Design the end fitting through which a knee damper pushes on the knee lever with up to 10.3 kN. From the centre of the lever's 8 mm pin, the damper rod's shoulder lies 21 mm away; the rod is 9.6 mm across there and ends in an M7 × 0.75 thread 7 mm long. The pin runs in a bought lined bush, 10 mm outside and 11.8 mm long. The lever's fork is 12.2 mm wide inside, and its back wall stands 10 mm from the pin's centre. Lever and rod turn about 130° against each other in deep flexion. A little oil and dust may reach the joint. The maker builds 400 dampers a year, with one fitting in each.

The hardest place is the rod's narrow shoulder: 10 300 N on the ring between 9.6 and 7 mm gives 300 MPa. That calls for steel, so the eye is 42CrMo4, milled from flat bar that is already tempered and needs no heat treatment afterwards.

It is 11.9 mm thick, which covers the 11.8 mm bush and leaves 0.3 mm of play in the fork. The head's radius is 8.5 mm. That clears the fork's back wall by 1.5 mm through the whole swing and leaves 3.5 mm of steel round the bush.

The shank is 11 mm wide, just more than the rod. Round the threaded hole it has 11 × 11.9 − 38.5 = 92 mm², or 110 MPa. Rounded corners lead it into the head. The thread is cut in a jig, so that the rod points at the pin's centre.

The part in CadQuery (millimetres):

```python
"""Rod eye."""

import math
import cadquery as cq

POINT = math.tan(math.radians(20))
CORNER = 3.2  # left by a 6 mm cutter
EYE_W = 11.9
ROD_EYE_R, ROD_EYE_BORE, ROD_SHANK, ROD_EYE_L = 8.5, 10, 11, 21
ROD_THREAD = 7
ROD_PITCH = 0.75
ROD_END = 7


def tapped_hole(d, pitch, thread, depth):
    """Threads are plain, at the major diameter."""
    core = d - pitch
    tip = depth + core / 2 * POINT
    return (
        cq.Workplane("XY", origin=(0, ROD_EYE_L, 0))
        .polyline([
            (0, 0),
            (d / 2, 0),
            (d / 2, -thread),
            (core / 2, -thread),
            (core / 2, -depth),
            (0, -tip),
        ])
        .close()
        .revolve(360, (0, 0, 0), (0, 1, 0))
    )


shank = cq.Workplane("XY").box(ROD_SHANK, ROD_EYE_L, EYE_W, centered=(True, False, True))

result = (
    cq.Workplane("XY")
    .cylinder(EYE_W, ROD_EYE_R)
    .union(shank)
    .edges("|Z")
    .edges(cq.selectors.BoxSelector((-ROD_EYE_R, 1, -EYE_W), (ROD_EYE_R, ROD_EYE_L - 1, EYE_W)))
    .fillet(CORNER + 0.8)
    .faces(">Z")
    .workplane(origin=(0, 0, 0))
    .cskHole(ROD_EYE_BORE, ROD_EYE_BORE + 0.6, 90)
    .cut(tapped_hole(ROD_THREAD, ROD_PITCH, ROD_END + 1.2, ROD_END + 2.4))
)
```
